The guard rack over a mower stands at the rear on two posts of 25 mm square tube, and must be removable. This part joins one post to the chassis rail.

All sizes are from the post's axis, on the rail's top face.

- The post is welded to the part and stands upright. Its upper end is closed by the rack.
- The rail's top reaches 19 mm inwards and 21 mm outwards, where its last 8 mm are rounded. It ends 16 mm behind, and has a gap that starts 49 mm ahead.
- An M8 nut is fixed under the rail, 33 mm ahead.
- A branch or a person pressing on the rack's rim loads a post with up to 380 N downwards, or 80 N upwards.
- The rack is powder coated after welding, and stays outdoors.
- Yearly need: 600.

The post stands directly over the rail, so the 380 N goes straight down. The 80 N upwards bends the foot at its bolt with 80 x 33 = 2.6 N m, or 40 MPa. A flat 4 mm plate of S235 bears that, laser cut with no bend.

It is 62 x 34 mm. It starts 14.5 mm behind the post's axis and ends 47.5 mm ahead, so it stays on the rail, between the rail's end and the gap. Across the rail it leaves 4.5 mm beside the tube for the weld.

The 9 mm bolt hole is 33 mm ahead. That leaves room between bolt head and post for a socket.

A 5 mm hole under the post vents the tube, which the weld would otherwise seal. Corners are rounded to 3 mm.

The model, in CadQuery:

```python
"""Rear foot. x = 0 under the post's middle."""

import cadquery as cq

PLATE = 4
CLEAR = {3: 3.4, 4: 4.5, 5: 5.5, 6: 6.6, 8: 9, 10: 11}  # clearance holes
TUBE = (25, 25, 2, 3)
RACK_REAR = -374
FOOT_L, FOOT_BOLT_X = 62, -341

foot = (
    cq.Workplane("XY")
    .center(-TUBE[0] / 2 - 2 + FOOT_L / 2, 0)
    .rect(FOOT_L, 34)
    .extrude(PLATE)
    .edges("|Z")
    .fillet(3)
)
# vents the post
foot = foot.cut(cq.Workplane("XY").circle(2.5).extrude(PLATE))
foot = foot.cut(
    cq.Workplane("XY")
    .center(FOOT_BOLT_X - RACK_REAR, 0)
    .circle(CLEAR[8] / 2)
    .extrude(PLATE)
)

result = foot
```
